A sampler stands on a chromatograph's top on two legs, and each leg needs a foot that spreads its load to two M5 threads in the body, 385 mm apart from front to back. Measured back from the front thread, the left leg's middle is at 343 mm and the right leg's at 269 mm. Each leg is a 20 x 40 mm bar with two M5 threads in its end, 24 mm apart along the foot. With the sampler's arm fully forward, one leg may pass on 30 N m of forward tilt. A tray holder hangs 23 mm above the body's top, and a cover begins 23 mm beside the left foot's centreline. The yearly number is 1,600.

A flat bar lying on the body takes the tilt along its whole length. I choose 25 x 12 mm aluminium 6061-T6, a stock size that only needs sawing and drilling. It is wider than the leg and stays 11 mm below the tray holder.

The leg's screws come from below, so their heads are countersunk to let the bar lie flat. The two body screws are countersunk from above. The worst section is at a leg screw, where the 11.2 mm head leaves 13.8 mm of width: 30,000 / (13.8 × 12² / 6) = 91 MPa, well below the alloy's yield of about 240.

The legs stand at different distances from their front threads. Rather than make two parts, each bar has both pairs of leg holes, so one drill jig and one stock item serve left and right. The length of 420 mm leaves 20 and 15 mm beyond the body screws.

The part in FreeCAD (millimetres):

```python
"""Foot bar. It has the leg's holes for both sides.

y runs back from the bar's front end, which lies 20 mm ahead of the front thread. HANGER_Y (the middle of both legs)
and BAR_Y (the front ends of the left and the right bar) are measured from the machine's own zero.
"""

import FreeCAD as App
import Part
from FreeCAD import Vector

CLEAR = {2: 2.4, 2.5: 2.9, 3: 3.4, 4: 4.5, 5: 5.5}  # clearance holes
SUNK_HEAD = {3: 6.72, 4: 8.96, 5: 11.2}  # ISO 10642
HANGER_Y = 399
HANGER_HOLES = 24
BAR, BAR_Y, BAR_HOLES = (25, 420, 12), (36, 110), (20, 405)
WAYS = {"+Z": Vector(0, 0, 1), "-Z": Vector(0, 0, -1)}


def both(half):
    return (-half, half)


def countersunk(sites, d, depth):
    """Screw holes to cut; each site's way points out of the face on which the screw's head bears."""
    high = (SUNK_HEAD[d] - CLEAR[d]) / 2
    tools = []
    for point, way in sites:
        inward = WAYS[way] * -1
        tools.append(Part.makeCylinder(CLEAR[d] / 2, depth, point, inward))
        tools.append(Part.makeCone(SUNK_HEAD[d] / 2, CLEAR[d] / 2, high, point, inward))
    return tools


bar = Part.makeBox(BAR[0], BAR[1], BAR[2], Vector(-BAR[0] / 2, 0, 0))
sites = [(Vector(0, y, BAR[2]), "+Z") for y in BAR_HOLES]
sites += [(Vector(0, HANGER_Y - start + y, 0), "-Z") for start in BAR_Y for y in both(HANGER_HOLES / 2)]
for tool in countersunk(sites, 5, BAR[2]):
    bar = bar.cut(tool)

result = bar
Part.show(result)
```
